The back shell and service hatch of a lobby robot need something firm behind the joint between them, at the hatch's upper and lower ends. The same piece should serve both places, so 1,000 are needed a year. It stands on two posts with M5 threads 220 mm apart, level with the joint; the posts' rear faces are the datum. The inner faces of shell and hatch lie 94 mm behind it. Their M4 screws come from outside, 72 mm to either side of the middle and 13 mm above and below the joint. Two uprights along the hatch's edges are screwed on from the sides, M4, also level with the joint, on faces 184 mm apart and 79 mm behind the datum. An electronics tray begins 30 mm from the joint's line. A hand pushes with 30 N at mid-width.

Nobody can reach behind the shell to hold a nut, and the gap to the posts is deep. A top hat bent from 2 mm DC01 steel spans it in one piece, laser-cut and zinc plated.

Its feet are screwed to the posts and its legs reach back 94 mm, so shell and hatch both lie on the flat top. The top is 48 mm high. That leaves 11 mm from each screw row's centres to the edge, and stays clear of the tray. A push at mid-width bends it with 30 × 180 / 4 = 1,350 N mm, over 32 mm³ that is 42 MPa.

Four clinch nuts in the top take shell and hatch screws, and one in each leg takes an upright. The legs' outer faces are 184 mm apart for them. All holes are symmetrical, so it fits at either end of the hatch.

The part in CadQuery (millimetres):

```python
"""Rear rail, lying on its feet.

z = 0 is the posts' rear faces, and z points back to the hatch; y points up, from the joint's line.
BACK_Y (the shell's outer face) and POST_Y (the posts' middle) count rearward on the robot.
"""

import cadquery as cq

CLEAR = {2.5: 2.9, 3: 3.4, 4: 4.5, 5: 5.5, 6: 6.6, 8: 9}  # clearance holes, ISO 273 medium
CLINCH = {3: (4.2, 6.3, 1.5), 4: (5.4, 7.9, 2), 5: (6.4, 8.7, 2), 6: (8.7, 11, 4)}  # self-clinching nuts: hole, body, height
WALL = 3  # formed shells
BACK_Y = 83
RAIL_W, RAIL_H, RAIL_T, RAIL_SCREW_X, RAIL_SCREW_Z = 184, 48, 2, 72, 13
STILE_BOLT = 15
POST_X = 110
POST_Y = -34
POST_W = 20
POST_D = 40


def hat(thickness, inside, height, half_over_feet, width):
    """A bent top hat that stands on z = 0, so wide and so high inside; the inside radius is one thickness."""
    x, top = inside / 2, height + thickness
    right = [
        (x, height),
        (x, 0),
        (half_over_feet, 0),
        (half_over_feet, thickness),
        (x + thickness, thickness),
        (x + thickness, top),
    ]
    left = [(-px, pz) for px, pz in reversed(right)]

    def is_bend(edge):
        return abs(edge.Center().x) < half_over_feet - thickness

    def is_inside(edge):
        return thickness / 2 < edge.Center().z < top - thickness / 2

    return (
        cq.Workplane("XZ")
        .polyline(right + left)
        .close()
        .extrude(width / 2, both=True)
        .edges("|Y")
        .filter(lambda e: is_bend(e) and is_inside(e))
        .fillet(thickness)
        .edges("|Y")
        .filter(lambda e: is_bend(e) and not is_inside(e))
        .fillet(2 * thickness)
    )


POST_BACK = POST_Y + POST_D / 2

deep = BACK_Y - WALL - POST_BACK
rail = hat(RAIL_T, RAIL_W - 2 * RAIL_T, deep - RAIL_T, POST_X + POST_W / 2, RAIL_H)

post_holes = (
    cq.Workplane("XY")
    .pushPoints([(POST_X, 0), (-POST_X, 0)])
    .circle(CLEAR[5] / 2)
    .extrude(4, both=True)
)
screw_holes = (
    cq.Workplane("XY")
    .workplane(offset=deep)
    .rarray(2 * RAIL_SCREW_X, 2 * RAIL_SCREW_Z, 2, 2)
    .circle(CLINCH[4][0] / 2)
    .extrude(4, both=True)
)
stile_holes = (
    cq.Workplane("YZ")
    .center(0, deep - STILE_BOLT)
    .circle(CLINCH[4][0] / 2)
    .extrude(RAIL_W, both=True)
)

result = rail.cut(post_holes).cut(screw_holes).cut(stile_holes)
```
